The grip of an opera-glass handle is a metal tube of 10 mm diameter, covered with pearly pieces that the hand holds all evening. They lie in two rows of eight, each row filling a 43 mm length between metal rings 12.5 to 13.6 mm in diameter. When the handle is folded, the cover rests on a metal boss 6.25 mm from the tube's axis, so the surface has to come to that radius. That makes sixteen to a handle and 6,400 a year.

At 6,400 a year this has to be a quick piece, so I start from pearl acetate sheet. The tube's radius of 5 mm, a 0.05 mm cement line and the 6.25 mm surface leave exactly 1.2 mm, which is one sheet thickness with nothing to machine off.

Each strip is cut, curved hot over a rod to 5.05 mm inside radius, and polished. It covers an eighth of the circle, about 4.8 mm wide outside, with flat sides that point at the axis so that neighbours meet evenly. Half of a 0.1 mm seam comes off each side.

The length is 42.9 mm, which leaves 0.05 mm at each end for cement. One section all along means that any strip fits any place in either row.

The part in OpenSCAD (millimetres):

```openscad
// Grip stave.

$fn = 96;

CEMENT = 0.05;           // bond line
SEAM = 0.1;
GRIP_D = 12.5;
GRIP_STAVES = 8;
STAVE_L = 43;
CORE_D = 10;

bed = CORE_D / 2 + CEMENT;
r = GRIP_D / 2;

// Angle where the stave's upper side, half a seam inside the radial line, meets the radius.
function corner(radius) = 180 / GRIP_STAVES - asin(SEAM / 2 / radius);

// Points of an arc about the origin, both ends included.
function arc(radius, start, end) =
    let (steps = ceil($fn * abs(end - start) / 360))
    [for (i = [0:steps])
        let (angle = start + (end - start) * i / steps)
        radius * [cos(angle), sin(angle)]];

translate([0, 0, CEMENT])
    linear_extrude(height = STAVE_L - 2 * CEMENT)
        polygon(concat(
            arc(r, -corner(r), corner(r)),
            arc(bed, corner(bed), -corner(bed))
        ));
```
